For a 200 V, 400 W servo motor giving 0.92 N m we need the case that holds the stator and the front bearing, 600 a year. Its mounting face is the datum: below it the bare, earthed gear plate has a 40 mm pilot bore 9 mm deep, an O-ring groove out to 48 mm and four M4 threads on a 76 mm circle, and the next motor's axis is 82 mm away; the front bearing, 19 mm across and 6 wide, ends 2 mm above the face, with a 16 mm shaft seal, 3 mm wide, below it against gear grease. The stator is 62 mm across and 26 long, from 2 mm up, with a socket 14 mm wide that sticks out 40 mm from the axis between 17 and 28 mm; an end shield with a 62 mm spigot closes the case at 30 mm.

Stator, bearing, seal and pilot must share one axis, so they are all turned, in 6061. The outside is then milled to a 65 mm square and the case anodised, with the mounting face and the bearing seat masked. The stator's socket has no earth contact, so the case is earthed through its bare mounting face on the gear plate; anodised there, it could become live if a winding failed. In the seat the coating would tighten the bearing's fit.

The square puts metal where the screws are. Across the flats only 1.5 mm is left round the 62 mm stator, but the corners hold the four screw holes with 4.75 mm between hole and stator. The same long M4 screws run through shield and case into the gear plate, so the case needs no threads. Two motors 82 mm apart keep a 17 mm gap.

The bearing sits mostly inside the 8 mm pilot, with the seal in front of it, which keeps the motor short. The bearing seat is a light press fit, and the stator is bonded into its bore.

A slot 15 mm wide, open towards the shield, lets the stator slide in with its socket.

The model, in build123d:

```python
"""Motor case. Its mounting face is at z = 43, and z runs up to the end shield."""

import math
from collections import namedtuple
from build123d import *

Holes = namedtuple("Holes", "face spots d depth kind through sink", defaults=("drill", True, 0))
LEAD, BREAK = -0.5, -0.3  # third value of a corner: negative is a chamfer, positive a radius
PLAY = 0.03
SEAT_FIT = 0.012
PITCH = {2: 0.4, 2.5: 0.45, 3: 0.5, 4: 0.7, 5: 0.8, 6: 1, 8: 1.25, 10: 1.5}
CLEAR = {2: 2.4, 2.5: 2.9, 3: 3.4, 4: 4.5, 5: 5.5, 6: 6.6, 10: 11, 12: 13.5}
BALL_BEARINGS = {"698": (8, 19, 6, 11.5), "6000": (10, 26, 8, 15.1), "6801": (12, 21, 5, 14.9),
                 "6805": (25, 37, 7, 28.8), "6901": (12, 24, 6, 15.8), "6902": (15, 28, 7, 19.2)}
SEATS = {size: outside - SEAT_FIT for size, (_, outside, *_) in BALL_BEARINGS.items()}
LEDGE_Z = 34
PLATE_Z = 43
MOTOR_SQUARE, MOTOR_CORNER_D, MOTOR_PILOT, MOTOR_PCD, MOTOR_SEAL = 65, 86, 40, 76, (12, 16, 3)
STATOR_D = 62
STATOR_Z = 45
LUG_WIDTH = 14
LUG_Z = 60
LUG_Y = 40
SHIELD_Z = 73
BRAKE_Z = 79


def polar(r, angle):
    return r * math.cos(math.radians(angle)), r * math.sin(math.radians(angle))


def circle_of(pcd, count, start=0):
    return [polar(pcd / 2, start + 360 * k / count) for k in range(count)]


def above(z, on=Plane.XY):
    """The face at z that looks along the plane's normal."""
    return on.offset(z)


def outline(points):
    """A closed run of corners as lines (start, end) and arcs (start, middle, end)."""
    runs = []
    for before, (x, y, *size), after in zip([points[-1], *points], points, [*points[1:], points[0]]):
        here = complex(x, y)
        back, on = ((way := complex(*p[:2]) - here) / abs(way) for p in (before, after))
        if not size:
            runs.append([here])
        elif size[0] < 0:
            runs.append([here - back * size[0], here - on * size[0]])
        else:
            half = math.asin(abs(back - on) / 2)
            leg, rise = size[0] / math.tan(half), size[0] / math.sin(half) - size[0]
            runs.append([here + back * leg, here + (back + on) / abs(back + on) * rise, here + on * leg])
    edges = []
    for run, following in zip(runs, [*runs[1:], runs[0]]):
        edges += [edge for edge in (run, [run[-1], following[0]]) if abs(edge[0] - edge[-1]) > 1e-6]
    return [[(p.real, p.imag) for p in edge] for edge in edges]


def figure(points):
    with BuildSketch() as sketch:
        with BuildLine():
            for edge in outline(points):
                Line(*edge) if len(edge) == 2 else ThreePointArc(*edge)
        make_face()
    face = sketch.face()
    return face if face.normal_at().Z > 0 else -face


def turned(profile, on=Plane.XY, mode=Mode.ADD):
    """Revolves corners (radius, z) about the plane's normal."""
    revolve(Plane(on.origin, on.x_dir, -on.y_dir) * figure(profile), Axis(on.origin, on.z_dir), mode=mode)


def prism(sketch, z0, z1, on=Plane.XY, mode=Mode.ADD):
    extrude(on.offset(z0) * sketch, z1 - z0, on.z_dir, mode=mode)


def rounds(d, z0, z1, spots=((0, 0),), on=Plane.XY, mode=Mode.ADD):
    with Locations(*[on.location * Pos(x, y, (z0 + z1) / 2) for x, y in spots]):
        Cylinder(d / 2, abs(z1 - z0), mode=mode)


def bore(d, z0, z1, spots=((0, 0),), on=Plane.XY):
    rounds(d, z0, z1, spots, on, Mode.SUBTRACT)


def block(xs, ys, zs, mode=Mode.ADD):
    with Locations(tuple(sum(span) / 2 for span in (xs, ys, zs))):
        Box(*(abs(b - a) for a, b in (xs, ys, zs)), mode=mode)


def panel(width, height, r):
    return figure([(x * width / 2, y * height / 2, r) for x, y in ((1, -1), (1, 1), (-1, 1), (-1, -1))])


def drilled_depth(holes):
    """How deep the full diameter of the drill goes in a blind hole."""
    return holes.depth + {"tap": 3 * PITCH.get(holes.d, 0), "ream": 1}.get(holes.kind, 0)


def drill_size(holes):
    return holes.d - {"tap": PITCH.get(holes.d, 0), "ream": 0.2}.get(holes.kind, 0)


def drill(*patterns):
    """Drilled, tapped, reamed, countersunk and flat-bottomed holes."""
    for holes in patterns:
        for spot in holes.spots if holes.sink else ():
            turned([(0, 0.3), (holes.sink / 2 + 0.3, 0.3), (0, -holes.sink / 2)], Plane(holes.face.location * Pos(*spot)), Mode.SUBTRACT)
        if not holes.through and holes.kind == "drill":
            for spot in holes.spots:
                turned([(0, 0), (holes.d / 2, 0), (holes.d / 2, -holes.depth), (0, -holes.depth - 0.3 * holes.d)], Plane(holes.face.location * Pos(*spot)), Mode.SUBTRACT)
            continue
        bore(holes.d, -holes.depth, 0, holes.spots, holes.face)
        if not holes.through and holes.kind in ("tap", "ream"):
            bore(drill_size(holes), -drilled_depth(holes), 0, holes.spots, holes.face)


MOTOR_BOLTS = circle_of(MOTOR_PCD, 4, 45)
MOTOR_SEAT_R = SEATS["698"] / 2
FRONT_BEARING_Z = STATOR_Z - 6
MOTOR_CASE_PROFILE = [(MOTOR_SEAL[1] / 2, LEDGE_Z + 1, BREAK), (MOTOR_PILOT / 2 - PLAY, LEDGE_Z + 1, LEAD), (MOTOR_PILOT / 2 - PLAY, PLATE_Z),
                      (MOTOR_CORNER_D / 2, PLATE_Z), (MOTOR_CORNER_D / 2, SHIELD_Z), (STATOR_D / 2, SHIELD_Z, BREAK),
                      (STATOR_D / 2, STATOR_Z), (MOTOR_SEAT_R, STATOR_Z, BREAK), (MOTOR_SEAT_R, FRONT_BEARING_Z), (MOTOR_SEAL[1] / 2, FRONT_BEARING_Z)]
MOTOR_CASE_HOLES = [Holes(above(SHIELD_Z), MOTOR_BOLTS, CLEAR[4], SHIELD_Z - PLATE_Z)]


def motor_square():
    return panel(MOTOR_SQUARE, MOTOR_SQUARE, 1)


with BuildPart() as part:
    turned(MOTOR_CASE_PROFILE)
    prism(motor_square(), LEDGE_Z, BRAKE_Z, mode=Mode.INTERSECT)
    block((-LUG_WIDTH / 2 - 0.5, LUG_WIDTH / 2 + 0.5), (0, LUG_Y), (LUG_Z - 0.5, SHIELD_Z), Mode.SUBTRACT)
    drill(*MOTOR_CASE_HOLES)

result = part.part
```
